- Closes one side of a mobility robot's frame, supports the edge of its foot plate, and limits the swing of the wheel bogie beneath.
- Datum: y forward, z up from a floor point at mid-machine.
- Two 38.1 mm square tubes butt on its inner face, tops at z 184.7, centred at y −205 and y 45. The foot plate lies on top.
- An 18 mm roller on the bogie swings about y −277, z 106. Its centre must stop at (−74, 112) and (−76, 135), with up to 620 N on the lower stop.
- A 3 mm rib crosses at y −47 to −44, reaching 25 mm down from the top; another meets the rear end at y −263.
- A driver must reach a bolt head at (−30, 168).
- 300 a year, indoor use.

Frame edge and swing stop lie in the same plane, so one laser-cut plate of 3 mm S235 does both jobs and the roller needs no separate bracket.

The upper band runs 3 mm below the tubes, which leaves a ledge for the weld. Only around the roller does a tongue hang lower, to z 94. The slot in it is an arc about the bogie's pivot, 18.6 mm wide, so the roller runs with 0.3 mm a side and meets a round end at each limit.

About 9 mm of steel remains under the slot. Taken as a beam across the slot, it sees 620 × 18.6 / 8 = 1,440 N mm on a modulus of 41 mm³, or 35 MPa.

A notch 25 mm deep and 0.3 mm wider than the rib lets the rib drop in from above and locates it for welding. A 14 mm hole lets the driver through to the bolt.

The model, in CadQuery:

```python
"""Side plate."""

import math
import cadquery as cq

T_WEB = 2.28
T_SIDE = 3.04
TUBE = 38.1
SKIN = 3
DECK = 190
PLATE_TOP = DECK - SKIN
FRAME_TOP = PLATE_TOP - T_WEB
CROSS_Y = -205
OUTRIGGER_Y = 45
CROSS_REAR = CROSS_Y - TUBE / 2
OUTRIGGER_FRONT = OUTRIGGER_Y + TUBE / 2
COLUMN_BOLTS, DRIVER_D = [(-30, 168), (-30, 130), (100, 135)], 14
REAR_LOBE, FRONT_LOBE = (-266, 207.5, 295), (-47, 215.5, 298)  # the rear face, the top, and the outer edge at the foot
LOBE_DEEP = 25
LOBE_FROM, LOBE_TO = REAR_LOBE[0] + T_SIDE, FRONT_LOBE[0]
AXLE_Y = -165
BOGIE_Y = AXLE_Y - 82
BOGIE_REAR = BOGIE_Y - TUBE / 2
PIVOT_D = 22.225
PIVOT_Z = 106
PIVOT_Y = BOGIE_REAR - PIVOT_D / 2
BOGIE_BUMP, BOGIE_DROOP = 2, 4.5  # degrees that the drives rise over a crest, and sink at the foot of a 6 degree ramp
LIMIT_AT = (-75, 128)
LIMIT_D = 18
LIMIT_PLAY = 0.3


def outline(corners):
    """A plate through corners (u, v) or (u, v, radius)."""
    plate = cq.Workplane("YZ").polyline([c[:2] for c in corners]).close().extrude(T_SIDE)
    for u, v, *radius in corners:
        if radius:
            plate = plate.edges(cq.selectors.NearestToPointSelector((T_SIDE / 2, u, v))).fillet(radius[0])
    return plate


def limit_spot(turn, out=0):
    """Where the bogie's limit roller stands in side view when the drives have risen by turn degrees, or a point further out from the pivot."""
    u, v = LIMIT_AT[0] - PIVOT_Y, LIMIT_AT[1] - PIVOT_Z
    reach, angle = math.hypot(u, v) + out, math.atan2(v, u) + math.radians(turn)
    return PIVOT_Y + reach * math.cos(angle), PIVOT_Z + reach * math.sin(angle)


under, (y, _), (_, low) = FRAME_TOP - TUBE - 3, LIMIT_AT, limit_spot(-BOGIE_DROOP)
slack = math.degrees(LIMIT_PLAY / (y - PIVOT_Y))
first, last = slack - BOGIE_DROOP, BOGIE_BUMP - slack
r = LIMIT_D / 2 + LIMIT_PLAY
swing = (
    cq.Workplane("YZ")
    .moveTo(*limit_spot(first, r))
    .threePointArc(limit_spot(0, r), limit_spot(last, r))
    .tangentArcPoint(limit_spot(last, -r), relative=False)
    .threePointArc(limit_spot(0, -r), limit_spot(first, -r))
    .tangentArcPoint(limit_spot(first, r), relative=False)
    .close()
    .extrude(T_SIDE)
)
# the front lobe rib drops in
notch = cq.Workplane("YZ").moveTo(LOBE_TO + T_SIDE / 2, FRAME_TOP).rect(T_SIDE + 0.3, 2 * LOBE_DEEP).extrude(T_SIDE)
# a driver reaches the column's bolt
driver = cq.Workplane("YZ").pushPoints(COLUMN_BOLTS[:1]).circle(DRIVER_D / 2).extrude(T_SIDE)

result = (
    outline([(LOBE_FROM, FRAME_TOP), (LOBE_FROM, FRAME_TOP - LOBE_DEEP), (CROSS_REAR - 3, under, 5), (y - 18, under, 8), (y - 18, low - 18, 14), (y + 20, low - 18, 14), (y + 20, under, 8),
             (OUTRIGGER_FRONT + 3, under, 5), (OUTRIGGER_FRONT + 3, FRAME_TOP)])
    .cut(swing)
    .cut(notch)
    .cut(driver)
)
```
